- Top shell of a window cleaning robot: closes it, carries the grip, anchors the safety tether. 200,000 a year; wet outside, damp within.
- Datum: robot's centre, glass at z = 0, x across, y forward (mm).
- Chassis: octagonal wall, about 254 x 246, top z 57.3 at the sides only. Screw towers, z 51, at (±117, ±63), (±82, ±110), (49.7, 35); the first four have rims to z 53.3, 6.8 mm inside, that centre the cover. Bumpers slide below z 59.3.
- Grip: seat z 70.6, underside z 73.8 mid-span, 20 mm finger room below. Screws at (±8.5, ±55), (±8.5, 96), (±8.5, −88), (±11.5, −106). Pull 100 N.
- Tether sleeve, 11 mm across on a 5.5 mm cord, rear face at (0, −72, 57): 600 N rearward. A clamp, screwed on from below at (±8.5, −76), seat z 51.5, keeps the cord in. The cord leaves through a grommet, hole 12 x 8.6 mm, at (0, −108.5) in the grip's rear foot.
- Two trim half-rings, radii 78 to 101.
- Tank neck, 13.6 mm, at (59, 67), in a soft seal, free top z 62; speaker, 20 mm, at (−43, 78); start switch at (0, 76).
- Battery, middle at (−65, 75), under a foam pad, free top z 53: the cover holds it down.
- Wet exhaust rises at the left, |y| under 56, from a soft seal, free top z 57.8, and must leave sideways.

So many seats and bosses in one shell, at this volume, call for moulding; ABS is tough enough and looks clean.

The top is 2.3 mm thick and crowned along the travel. A round dish sinks to z 50 in the middle, which leaves 24 mm under the grip. A sloping channel round the dish takes the trim rings.

The tether decides the rear. A 4 mm bulkhead, forked for the cord, stands between two 2.6 mm webs. The sleeve bears on about 53 mm², so 600 N gives 11 MPa. The webs run on through the wells of the grip's screws into the dish, so the load spreads into the shell.

Each side has 25 slots, 2.6 mm wide, drawn by one slide per side. A rib hangs down to the exhaust's seal and keeps the damp air from the rest of the inside. Nine bosses reach down to the towers.

The part in CadQuery (millimetres):

```python
"""Cover."""

import math
import cadquery as cq

DRAFT = 0.75
WALL = 2
ROOT = 0.6
SIDES = [cq.Location(), cq.Location(cq.Vector(0, 0, 0), cq.Vector(0, 0, 1), 180)]  # as drawn, and after a half turn about Z


def polar(radius, angle, centre=(0, 0)):
    return centre[0] + radius * math.cos(math.radians(angle)), centre[1] + radius * math.sin(math.radians(angle))


def pair(x, y):
    return [(x, y), (-x, y)]


def four(x, y):
    return [(x, y), (-x, y), (-x, -y), (x, -y)]


def both_ends(spots):
    return spots + [(-x, -y) for x, y in spots]


BOSS_D, PILOT_D, CLEAR_D = 6.2, 2.3, 3.2  # for 2.9 mm screws
SMALL_BOSS_D = 4.8
SMALL_PILOT_D = 1.75
CHASSIS_X, CHASSIS_Y, CHASSIS_CUT = 126.3, 122.5, 216  # the corners are cut along x + y = 216
SIDE_TOP = 57.3
CAP_AT = (49.7, 35)
CASE_SCREWS = four(117, 63) + four(82, 110) + [CAP_AT]
TOWER_TOP = 51
TOWER_RIM = 53.3
RIB = 1.6
SMALL_BOARD = 1.2
COVER_HALF, COVER_SAG, COVER_R, COVER_Z, COVER_WALL = 128.7, 1.7, 8.5, 60.3, 2.3
EDGE_Z, CROWN, RIM_R, RIM_Z = 61.6, 9.5, 103, 73.3
BOWL_R, BOWL_CREST = 76.5, (80, RIM_Z + 0.1)
BOWL_Z, BOWL_TURN = 50, 48
VENTS, VENT_PITCH, VENT_WIDTH, VENT_Z = 25, 4.3, 2.6, 61.4
RING_IN, RING_OUT, RING_END, RING_SLOPE, RING_WALL = 78, 101, 18.6, 0.17, 1.6
STAKES, STAKE_Z, STAKE_D = [(96, 73), (90, 25), (90, -20), (90, -65)], 66.5, 2.4  # radius and angle
FILL_R, FILL_FROM, FILL_TO, FILL_WIDTH, FILL_Z = 89.3, 43.6, 64.7, 19, 66.5
NECK_ANGLE = 48.3
NECK_D = 13.6
NECK_AT, ANCHOR_AT = polar(FILL_R, NECK_ANGLE), polar(FILL_R, FILL_TO)
SPEAKER_ANGLE, SPEAKER_D, SPEAKER_Z = 119, 20, 65.5
SPEAKER_AT = polar(FILL_R, SPEAKER_ANGLE)
HANDLE_HALF, LAND_Z, PIER_X, PIER_Y, CAP_TOP = 16.6, 70.6, 14.8, 49, 75.8
UPPER_CAP = (53.6, 107.5)
FOOT_Y = -116
CUP_Z, CUP_FLOOR, WELL_FOOT, FOOT_DROP, SPRUE_AT = 61.5, 63.3, 57, 3, (0, -91)
CORE_SCREWS, UPPER_SCREWS, LOWER_SCREWS, FOOT_SCREWS = four(8.5, 55), pair(8.5, 96), pair(8.5, -88), pair(11.5, -106)
FOOT_GATE = polar(2.3, 90, FOOT_SCREWS[0])  # on the tip of a boss of the cable foot
BUTTON_AT = (0, 76.3)
BUTTON_BOARD_Z = 61
BUTTON_SCREWS = pair(11, 0)
GROMMET_AT = (0, -108.5)
GROMMET_HOLE = (12, 8.6)
TETHER_D = 5.5
CLAMP_Y = -76
CLAMP_Z = 57
CLAMP_SEAT = 51.5
CLAMP_SCREWS = pair(8.5, 0)
STOP_Y = -72
BULKHEAD = 4
WEB = 2.6
DUCT_WALL = 1.5
DUCT_SEAL = (4, 3)
DUCT_SQUEEZE = 1.1
PLENUM = [(-122.9, 55.7), (-122.9, -55.7), (-106, -55.7), (-66, 14), (-46.5, 25), (-43.5, 28), (-43.5, 55.7)]
TRAY_TOP = TOWER_RIM + DUCT_WALL
TANK_TOP = 59
BATTERY_AT = (-65, 75)
BATTERY_RIB_Z = 52.2


def drawn(points, plane="XY"):
    """A closed figure. A point of four numbers is an arc: through the first two, to the last two."""
    pen = cq.Workplane(plane).moveTo(*points[0][-2:])
    for point in points[1:] + points[:1]:
        pen = pen.threePointArc(point[:2], point[2:]) if len(point) == 4 else pen.lineTo(*point)
    return pen.close()


def outline(points, r=0):
    """The wire of a closed figure, with its corners rounded."""
    wire = drawn(points).val()
    if not r:
        return wire
    face = cq.Face.makeFromWires(wire)
    return face.fillet2D(r, face.Vertices()).outerWire()


# A plan is a function: it gives the wire of a figure, grown all round by a distance.


def rect(x0, x1, y0, y1, r=0):
    def plan(grow=0.0):
        left, right, low, high = x0 - grow, x1 + grow, y0 - grow, y1 + grow
        return outline([(left, low), (right, low), (right, high), (left, high)], r + grow if r else 0)

    return plan


def plate(length, width, r=0):
    return rect(-length / 2, length / 2, -width / 2, width / 2, r)


def block(plan, z0, z1, angle=DRAFT):
    """The plan extruded from z0 to z1; it narrows toward z1 by the draft angle."""
    inset = abs(z1 - z0) * math.tan(math.radians(angle))
    sections = [plan(0.0).moved(cq.Location(cq.Vector(0, 0, z0))), plan(-inset).moved(cq.Location(cq.Vector(0, 0, z1)))]
    return cq.Workplane(obj=cq.Solid.makeLoft(sections, True))


def turned(points):
    """A figure of (radius, z) revolved about Z."""
    return drawn(points, "XZ").revolve(360, (0, 0, 0), (0, 1, 0))


def disc(d, z0, z1, angle=DRAFT):
    """A round block from z0 to z1; it narrows toward z1 by the draft angle."""
    tip = d / 2 - abs(z1 - z0) * math.tan(math.radians(angle))
    return turned([(0, z0), (d / 2, z0), (tip, z1), (0, z1)])


def placed(body, at):
    spots = [spot if isinstance(spot, cq.Location) else cq.Location(cq.Vector(*spot)) for spot in at]
    return cq.Workplane().newObject([body.val().moved(spot) for spot in spots])


def pilot_side(d, mouth, floor):
    """The drafted side of a tapping screw's hole; it has its size 3 mm in."""
    way, slope = math.copysign(1, floor - mouth), math.tan(math.radians(0.6))
    return [(d / 2 + 0.3, mouth), (d / 2 + 2.5 * slope, mouth + way * 0.5), (d / 2 - (abs(floor - mouth) - 3) * slope, floor)]


def pilot_hole(mouth, floor, d=PILOT_D):
    return turned([(0, mouth), *pilot_side(d, mouth, floor), (0, floor)])


def screw_boss(root, tip, floor=None, d=BOSS_D, pilot=PILOT_D):
    """A drafted boss, cored from its tip to the floor."""
    way, floor = math.copysign(1, tip - root), root if floor is None else floor
    foot, under = d / 2 + abs(tip - root) * math.tan(math.radians(DRAFT)), root - way * 0.5
    return turned([(0, under), (foot, under), (d / 2, tip), *pilot_side(pilot, tip, floor), (0, floor)])


def small_boss(root, tip, floor=None):
    return screw_boss(root, tip, floor, SMALL_BOSS_D, SMALL_PILOT_D)


def shifted(spots, by):
    return [(x + by[0], y + by[1]) for x, y in spots]


def with_wells(body, d, z0, z1, spots):
    """The body with round wells hanging from z0 to z1, their roots rounded."""
    slope = math.tan(math.radians(DRAFT))

    def on_side(point):
        radius = d / 2 - (z0 - point.z) * slope
        return any(abs(math.hypot(point.x - x, point.y - y) - radius) < 0.005 for x, y in spots)

    def is_root(edge):
        if edge.geomType() == "LINE" or not z1 + 0.1 < edge.Center().z < z0 - 0.1:
            return False
        return all(on_side(point) for point in (edge.startPoint(), edge.positionAt(0.5), edge.endPoint()))

    return body.union(placed(disc(d, z0, z1), spots)).edges().filter(is_root).fillet(ROOT)


def hollow_square(half, sag, r):
    """A square whose sides are hollow by sag."""

    def plan(grow=0.0):
        far, mid = half + grow, half + grow - sag
        return outline([(0, mid, -far, far), (-mid, 0, -far, -far), (0, -mid, far, -far), (mid, 0, far, far)], r + grow)

    return plan


def octagon(inset=0.0):
    """The chassis in plan."""

    def plan(grow=0.0):
        by = inset - grow
        x, y, cut = CHASSIS_X - by, CHASSIS_Y - by, CHASSIS_CUT - by * math.sqrt(2)
        quarter = [(x, cut - x), (cut - y, y)]
        front = quarter + [(-a, b) for a, b in quarter[::-1]]
        return outline(both_ends(front), 5 - by)

    return plan


def bent_slot(radius, start, end, width):
    """A slot along an arc about the middle."""

    def plan(grow=0.0):
        half, mid = width / 2 + grow, (start + end) / 2
        return outline([(*polar(half, start - 90, polar(radius, start)), *polar(radius + half, start)), (*polar(radius + half, mid), *polar(radius + half, end)),
                        (*polar(half, end + 90, polar(radius, end)), *polar(radius - half, end)), (*polar(radius - half, mid), *polar(radius - half, start))])

    return plan


TRACK = cq.Location(cq.Plane.named("YZ"))


def crown_z(x, y):
    """The cover's top: crowned along the travel, and swept up to the round rim."""
    base = EDGE_Z + CROWN * math.cos(math.pi / 2 * min(abs(y) / COVER_HALF, 1) ** 1.15) ** 2
    d = math.hypot(x, y) - RIM_R
    sweep = math.exp(-d / 14 - (d / 28) ** 2) if d > 0 else 1 + math.tanh(-d / 8) * 8 / 14
    return base + (RIM_Z - 0.3 - base) * sweep


STEPS = [-133 + 7 * k for k in range(39)]
CROWN_FACE = cq.Face.makeSplineApprox([[cq.Vector(x, y, crown_z(x, y)) for x in STEPS] for y in STEPS], tol=0.03)


def under_crown(depth=0.0):
    face = CROWN_FACE.moved(cq.Location(cq.Vector(0, 0, -depth)))
    return cq.Workplane(obj=cq.Solid.extrudeLinear(face, cq.Vector(0, 0, -40)))


def bowl_z(r):
    """The dish: hollow in the middle, and rounded off toward the ring by a tangent arc."""
    crest, top = BOWL_CREST
    both = (crest**2 + (top - BOWL_Z) ** 2) / (2 * (top - BOWL_Z))
    hollow, rounded = both * BOWL_TURN / crest, both * (1 - BOWL_TURN / crest)
    return BOWL_Z + hollow - math.sqrt(hollow**2 - r**2) if r <= BOWL_TURN else top - rounded + math.sqrt(rounded**2 - (crest - r) ** 2)


def over_bowl(depth=0.0, top=RIM_Z + 1, edge=BOWL_R + 1):
    at = lambda r: (r, bowl_z(r) - depth)
    return turned([at(0), (*at(BOWL_TURN / 2), *at(BOWL_TURN)), (*at((BOWL_TURN + edge) / 2), *at(edge)), (edge + 0.2, top), (0, top)])


def ring_z(r):
    return RIM_Z - 0.1 - (RING_OUT - r) * RING_SLOPE


def ring_plan(inner=0.0, outer=0.0, end=0.0, r=1.0):
    """The right half of the ring in plan, grown at its edges."""

    def plan(grow=0.0):
        small, large, x = RING_IN - inner - grow, RING_OUT + outer + grow, RING_END - end - grow
        near, far = math.sqrt(small**2 - x**2), math.sqrt(large**2 - x**2)
        return outline([(x, -far), (large, 0, x, far), (x, near), (small, 0, x, -near)], r + grow)

    return plan


def ring_band(depth, top, angle=1, **grown):
    """What lies over the ring's sloping floor, lowered by depth, up to top."""
    cone = turned([(60, ring_z(60) - depth), (120, ring_z(120) - depth), (120, 90), (60, 90)])
    return block(ring_plan(**grown), top, ring_z(RING_IN) - depth - 1, angle).intersect(cone)


def over_land(depth=0.0):
    """What lies over the seat of the handle: level, then down the cover's sweep."""
    z = lambda r: round(crown_z(0, r), 1) - 1.2 - depth
    return turned([(0, LAND_Z - depth), (105, LAND_Z - depth), (112, z(112), 121, z(121)), (121, 90), (0, 90)])


def under_caps(depth=0.0):
    """What lies under the top of the handle's caps."""
    z = lambda r: round(crown_z(0, r), 1) + 0.4 - depth
    return turned([(0, 50), (121, 50), (121, z(121)), (111, z(111), RIM_R - 0.4, CAP_TOP - 1.2 - depth), (92, CAP_TOP - 0.3 - depth, 80, CAP_TOP - depth), (0, CAP_TOP - depth)])


def handle_plan(gap=0.0):
    """The handle with its caps and foot."""
    half, front, rear = HANDLE_HALF + gap, UPPER_CAP[1] + gap, FOOT_Y - gap
    bow = (half**2 + 1) / 2  # radius of the front, which is bowed by 1 mm

    def plan(grow=0.0):
        x = half + grow
        shoulder = front - bow + math.sqrt((bow + grow) ** 2 - x**2)
        face = cq.Face.makeFromWires(outline([(x, rear - grow), (x, shoulder), (0, front + grow, -x, shoulder), (-x, rear - grow)]))
        face = face.fillet2D(5.5 + gap + grow, [v for v in face.Vertices() if v.Y < 0])
        face = face.fillet2D(3 + gap + grow, [v for v in face.Vertices() if v.Y > 0])
        return face.outerWire()

    return plan


def vent_slots():
    """Exhaust slots of the right side, taller in the middle."""
    spots = [(k - (VENTS - 1) / 2) * VENT_PITCH for k in range(VENTS)]
    plans = [rect(y - VENT_WIDTH / 2, y + VENT_WIDTH / 2, VENT_Z, round(min(crown_z(COVER_HALF, y) - 2.6, 68.2), 1) + 0.1) for y in spots]
    return [block(plan, COVER_HALF + 1, COVER_HALF - 6, 0.6).val().moved(TRACK) for plan in plans]


def stake_spots():
    return [spot for radius, angle in STAKES for spot in pair(*polar(radius, angle))]


def cup_spots():
    """The wells of the handle's screws, and how much each is lowered."""
    return [(x, y, 0) for x, y in CORE_SCREWS + UPPER_SCREWS + LOWER_SCREWS] + [(x, y, -FOOT_DROP) for x, y in FOOT_SCREWS]


def plenum_plan(grow=0.0):
    """A band along the plenum's edge, open toward the slots."""
    end, half = WALL - CHASSIS_X - 0.2 - grow, 0.7 + grow
    path = [(end, PLENUM[1][1]), *PLENUM[2:], (end, PLENUM[0][1])]
    headings = [math.degrees(math.atan2(b[1] - a[1], b[0] - a[0])) for a, b in zip(path, path[1:])]
    turns = list(zip(path, headings[:1] + headings, headings + headings[-1:]))

    def side(by):
        return [polar(by / math.cos(math.radians((b - a) / 2)), (a + b) / 2 + 90, point) for point, a, b in turns]

    return outline(side(half) + side(-half)[::-1])


def plenum_rib():
    """It hangs from the cover onto the duct's seal, and ends in the skirt beside the slots."""
    return block(plenum_plan, RIM_Z - 1.8, TRAY_TOP + DUCT_SEAL[1] - DUCT_SQUEEZE, 0.6).intersect(under_crown(1.2))


def tether_anchor():
    """A forked bulkhead for the tether's sleeve. Two webs lead a fall through the wells of the handle's screws into the dish."""
    roof, x, low = LAND_Z - 1, CLAMP_SCREWS[0][0], CLAMP_SEAT + 0.3
    side = [(-101.5, roof + 1), (-101.5, CUP_Z + 0.3), (-84.5, CUP_Z + 0.3), (CLAMP_Y - 2, low), (STOP_Y + 2, low), (-58, WELL_FOOT + 1.2), (-50, WELL_FOOT + 1.2), (-50, roof + 1)]
    webs = placed(block(rect(-WEB / 2 - 0.1, WEB / 2 + 0.1, -101, -59), roof, CLAMP_SEAT, 0.6), CLAMP_SCREWS)
    anchor = (
        drawn(side, "YZ").extrude(20, both=True)
        .intersect(webs)
        .union(block(rect(-x, x, STOP_Y - BULKHEAD, STOP_Y + 0.13), roof, low, 0.6))
    )
    rib = block(rect(-WEB / 2, WEB / 2, -PIER_Y - 2, -30), roof, WELL_FOOT + 0.5, 0.6)
    for spot in CLAMP_SCREWS:
        anchor = anchor.union(placed(rib, [spot]).cut(over_bowl(1)))
    sleeve = cq.Workplane("XZ", origin=(0, STOP_Y + 1, CLAMP_Z - 10)).slot2D(20 + TETHER_D + 0.1, TETHER_D + 0.1, 90).extrude(BULKHEAD + 2)
    return (
        anchor
        .union(placed(block(plate(2 * RING_END - 1, RIB), roof, CUP_Z + 1, 0.6), [(0, LOWER_SCREWS[0][1])]))
        .union(placed(block(plate(RING_END - 0.5 - x, RIB), roof, CUP_Z + 1, 0.6), pair((RING_END - 0.5 + x) / 2, CLAMP_Y)))
        .cut(sleeve)
    )


def cover_dish():
    """The middle of the cover: dish, ring channel and the piers of the handle."""
    roof = RIM_Z - 3.7
    dish = (
        turned([(0, roof), (RIM_R + 0.2, roof), (RIM_R + 0.3, RIM_Z - 1.3), (RIM_R, RIM_Z), (0, RIM_Z)])
        .union(over_bowl(COVER_WALL, RIM_Z - 1.5, BOWL_R))
        .union(placed(ring_band(RING_WALL + WALL, RIM_Z - 1.7, inner=1.6, outer=1.6, end=1.6, r=2), SIDES))
        .union(placed(block(rect(-RING_END - 0.5, RING_END + 0.5, 58, RIM_R - 3, 1), roof + 0.5, LAND_Z - WALL, 1), SIDES))
        .union(plenum_rib())
        .cut(over_bowl())
        .union(placed(block(rect(-PIER_X, PIER_X, PIER_Y, 74, 2), LAND_Z, BOWL_Z, -1).intersect(over_bowl(1)), SIDES))
        .cut(placed(block(rect(WALL - PIER_X, PIER_X - WALL, PIER_Y + 2, 80, 1), BOWL_Z, LAND_Z - WALL, 1), SIDES))
    )
    # wells, seats and bosses
    dish = with_wells(dish, 9.8, LAND_Z - 1, CUP_Z, UPPER_SCREWS + LOWER_SCREWS)
    dish = with_wells(dish, 11.4, LAND_Z - 1, WELL_FOOT, CORE_SCREWS)
    clamp_spots = shifted(CLAMP_SCREWS, (0, CLAMP_Y))
    return (
        dish
        .cut(placed(disc(6.6, WELL_FOOT, CUP_Z), CORE_SCREWS))
        .union(placed(disc(7, roof + 0.7, STAKE_Z), stake_spots()))
        .union(block(bent_slot(FILL_R, FILL_FROM, FILL_TO, FILL_WIDTH + 3.4), roof + 0.7, FILL_Z - 1.8, 2))
        .union(placed(disc(SPEAKER_D + 3.2, roof + 0.7, SPEAKER_Z - 3.5), [SPEAKER_AT]))
        .cut(placed(ring_band(RING_WALL, RIM_Z + 0.5, inner=0.2, outer=0.2, end=0.2), SIDES))
        .union(placed(screw_boss(RIM_Z, TOWER_TOP, bowl_z(math.hypot(*CAP_AT)) - 2.8), [CAP_AT]).cut(over_bowl(1)))
        .union(placed(small_boss(LAND_Z - WALL, BUTTON_BOARD_Z + SMALL_BOARD), shifted(BUTTON_SCREWS, BUTTON_AT)))
        .union(tether_anchor())
        .union(placed(disc(BOSS_D + 0.6, LAND_Z - 1, CLAMP_SEAT), clamp_spots))
        .cut(placed(pilot_hole(CLAMP_SEAT, LAND_Z - WALL), clamp_spots))
        .union(placed(disc(NECK_D + 4.2, FILL_Z - 1, TANK_TOP + 2.1), [NECK_AT]))  # collar on the neck's seal
        .union(placed(block(plate(1.6, 12), ring_z(RING_IN) - 0.85, BATTERY_RIB_Z, 0.6), [(BATTERY_AT[0] + 7, BATTERY_AT[1] - 8)]))
        .cut(placed(disc(STAKE_D + 0.4, RIM_Z, STAKE_Z - 1, 0), stake_spots()))
        .cut(block(bent_slot(FILL_R, FILL_FROM, FILL_TO, FILL_WIDTH), RIM_Z, FILL_Z, 2))
        .cut(placed(disc(NECK_D + 0.8, TANK_TOP + 2, FILL_Z + 0.5, 0.6), [NECK_AT]))
        .cut(placed(disc(3.6, FILL_Z, FILL_Z - 3, 0), [ANCHOR_AT]))
        .cut(placed(disc(SPEAKER_D + 0.3, SPEAKER_Z - 4, SPEAKER_Z), [SPEAKER_AT]))
        .cut(placed(disc(SPEAKER_D - 3, SPEAKER_Z, RIM_Z), [SPEAKER_AT]))
        .cut(placed(disc(15, LAND_Z + 1, LAND_Z - 3, 0), [BUTTON_AT]))
    )


cover = (
    block(hollow_square(COVER_HALF, COVER_SAG, COVER_R), COVER_Z, RIM_Z + 10, 5)
    .union(block(octagon(0.1), COVER_Z + 0.5, SIDE_TOP))  # skirt
    .cut(cq.Workplane().newObject([slot.moved(side) for slot in vent_slots() for side in SIDES]))
    .intersect(under_crown())
    .cut(block(octagon(WALL + 0.1), SIDE_TOP - 1, RIM_Z + 10, 2).intersect(under_crown(COVER_WALL)))
    .cut(disc(2 * RIM_R - 0.3, RIM_Z + 10, COVER_Z, 0))
)

# under the handle's ends, and bosses
ends = (
    block(rect(-RING_END, RING_END, FOOT_Y - 2, UPPER_CAP[1] + 2, 3), 55, LAND_Z + 0.3, -1)
    .cut(disc(2 * RIM_R - 8, 50, 80, 0))
    .intersect(over_land(WALL))
    .intersect(under_caps(1.9))
)
cover = cover.union(cover_dish()).union(ends)
for spot in FOOT_SCREWS:
    cover = cover.union(placed(disc(9.8, LAND_Z - 0.8, CUP_Z - FOOT_DROP), [spot]).intersect(under_caps(2.4)))
for spot in CASE_SCREWS[:-1]:
    cover = cover.union(placed(screw_boss(crown_z(*spot) - 1.6, TOWER_TOP, crown_z(*spot) - 2.8), [spot]))
rib = BATTERY_AT[0] - 22, BATTERY_AT[1] + 4
cover = cover.union(placed(block(plate(1.6, 12), crown_z(*rib) - 1.3, BATTERY_RIB_Z, 0.6), [rib]))

grommet = cq.Workplane(origin=(*GROMMET_AT, COVER_Z)).slot2D(*GROMMET_HOLE, 90).extrude(RIM_Z + 2 - COVER_Z)
result = (
    cover
    .cut(block(handle_plan(0.2), 60, 80, -0.6).intersect(over_land()))
    .union(placed(disc(3.6, LAND_Z - 0.5, RIM_Z, 2), [SPRUE_AT]))  # stub of the sprue
    .cut(placed(disc(BOSS_D + 0.9, RIM_Z + FOOT_DROP, CUP_FLOOR), cup_spots()))
    .cut(placed(disc(CLEAR_D, CUP_Z, CUP_FLOOR, 0), cup_spots()))
    .cut(placed(disc(1.8, CUP_FLOOR - FOOT_DROP + 0.1, CUP_FLOOR - FOOT_DROP - 0.5), [FOOT_GATE]))  # a pocket for the vestige of the foot's gate
    .cut(grommet)
)
```
